- Carries one propeller of a toy quadcopter and joins it to its gear wheel. Four per aircraft, 200,000 a year.
- Heights are from the lower face of the gear wheel's hub, upward.
- Gear wheel: plastic, pressed on, bore 1.95 mm, hub from 0 to 4.85 mm.
- Two plain bronze bushes, bore 2.04 mm, at 5.0 to 7.5 mm and 17.8 to 20.3 mm. The wheel's hub bears upward on the lower one.
- Propeller sleeve: slipped on from above, bore 2.06 mm. It starts at 20.45 mm and its bore ends at 30.1 mm, where it must stop on the shaft.
- A 1 mm cross pin holds the sleeve, at 28.1 mm.
- Torque up to 5 mN m, lift about 0.5 N, 7,600 rpm at most.
- Worst load: a 15 N sideways knock at 40.6 mm.
- For repair, shaft and wheel draw out downward once the pin is out.

The knock sets the diameter. It acts 20.3 mm above the upper bush, so a 2 mm shaft sees 15 x 20.3 / 0.785 = 388 MPa. At 1.5 mm it would be 919 MPa, more than the roughly 700 MPa at which half-hard stainless wire yields, and harder wire is poor to head.

At 200,000 a year, heading from wire beats turning, and it gives the head almost free. The head is 3 mm across and 0.6 mm thick, and sits under the wheel. Lift therefore pushes the wheel up against its bush, and doesn't pull on the press fit. The wheel's seat is knurled afterwards for torque.

Above the head the shaft keeps one diameter, so it passes up through both bushes and draws out again. Its top end is tapered by 0.25 mm over 0.5 mm, to lead it into wheel, bushes and sleeve.

The cross hole is 1.05 mm, a free fit on the pin, and is drilled 2 mm below the end. Overall length is 30.7 mm.

CAD program (CadQuery, mm):

```python
"""Rotor shaft. z = 0 lies 11.6 mm above the lower face of the gear wheel's hub, from which the brief counts its heights."""

import cadquery as cq

SHAFT_D, SHAFT_HEAD_D, SHAFT_HEAD_H, SHAFT_BOTTOM, SHAFT_TOP, SHAFT_POINT = 2, 3, 0.6, -11.6, 18.5, (0.25, 0.5)
PIN_Z = SHAFT_TOP - 2
PIN_HOLE_D = 1.05

r, head = SHAFT_D / 2, SHAFT_BOTTOM - SHAFT_HEAD_H
shaft = (
    cq.Workplane("XZ")
    .polyline([
        (0, head),
        (SHAFT_HEAD_D / 2, head),
        (SHAFT_HEAD_D / 2, SHAFT_BOTTOM),
        (r, SHAFT_BOTTOM),
        (r, SHAFT_TOP - SHAFT_POINT[1]),
        (r - SHAFT_POINT[0], SHAFT_TOP),
        (0, SHAFT_TOP),
    ])
    .close()
    .revolve(360, (0, 0, 0), (0, 1, 0))
    .faces("<Z")
    .edges()
    .fillet(0.2)
)
pin_hole = (
    cq.Workplane("YZ", origin=(0, 0, PIN_Z))
    .circle(PIN_HOLE_D / 2)
    .extrude((SHAFT_D + 1) / 2, both=True)
)

result = shaft.cut(pin_hole)
```
